A basin mixer is clamped through a 35 mm hole in a moulded deck. This part lies under the deck, between it and a steel clamp plate that will be cut to the same outline. Positions are from the hole's centre.

- Two M6 studs come down 12 to each side and 7 behind, and end 26 below the deck.
- Two 10 mm hoses come down 9 to each side and 5.5 in front. They are already connected, so the part must go on from the side.
- An overflow duct crosses the deck's underside 20 in front. Elsewhere the deck is flat for 35 or more.
- Two nuts on the studs pull the plate up. The deck must not be marked or point-loaded.
- It stays damp and clamped for ten years. Yearly need: 20,000.

Because the hoses are in place first, the shape is a horseshoe that slides in from behind and then rises over the studs. It is flat, so a steel-rule die cuts it from 2 mm EPDM sheet; a mould would add nothing.

The outline is a 54 mm circle, which laps 9.5 over the deck behind and beside the 35 hole. The mouth is 29 wide, and its inner corners are struck about the hoses' centres with a radius of 5.5, which leaves 0.5 round each hose. The legs are cut off straight 18 in front, 2 short of the duct. Two 6.6 holes pass the studs.

Clamped to 1.6 mm, the sheet is squeezed by 20%, enough to even out the pressure on the deck.

The model, in FreeCAD:

```python
"""Horseshoe washer, the rubber sheet between the deck and the clamp plate."""

import math

import FreeCAD as App
import Part
from FreeCAD import Vector

RUBBER = 2
INLETS = [(-9, -5.5), (9, -5.5)]
STUDS = [(-12, 7), (12, 7)]
SHOE_R = 27
SHOE_GAP_R = 5.5
SHOE_TOE = -18
STUD_HOLE = 6.6


def upright_edges(shape, y):
    """The edges along Z that stand at the given y."""
    edges = []
    for edge in shape.Edges:
        a, b = edge.Vertexes[0], edge.Vertexes[-1]
        if abs(a.Z - b.Z) > 1e-4 and abs(a.Y - y) < 1e-4 and abs(b.Y - y) < 1e-4:
            edges.append(edge)
    return edges


def shoe(thickness):
    x, y = INLETS[1]
    gap_x, gap_y = x + SHOE_GAP_R, y + SHOE_GAP_R
    toe_x = math.sqrt(SHOE_R**2 - SHOE_TOE**2)
    arc = Part.Arc(
        Vector(toe_x, SHOE_TOE, 0), Vector(0, SHOE_R, 0), Vector(-toe_x, SHOE_TOE, 0)
    ).toShape()
    gap = Part.makePolygon([
        Vector(-toe_x, SHOE_TOE, 0),
        Vector(-gap_x, SHOE_TOE, 0),
        Vector(-gap_x, gap_y, 0),
        Vector(gap_x, gap_y, 0),
        Vector(gap_x, SHOE_TOE, 0),
        Vector(toe_x, SHOE_TOE, 0),
    ])
    outline = Part.Wire([arc] + gap.Edges)
    body = Part.Face(outline).extrude(Vector(0, 0, thickness))
    body = body.makeFillet(SHOE_GAP_R, upright_edges(body, gap_y))
    return body.makeFillet(1.5, upright_edges(body, SHOE_TOE))


thickness = RUBBER

holes = [
    Part.makeCylinder(STUD_HOLE / 2, thickness + 2, Vector(x, y, -1))
    for x, y in STUDS
]
result = shoe(thickness).cut(holes)

Part.show(result)
```
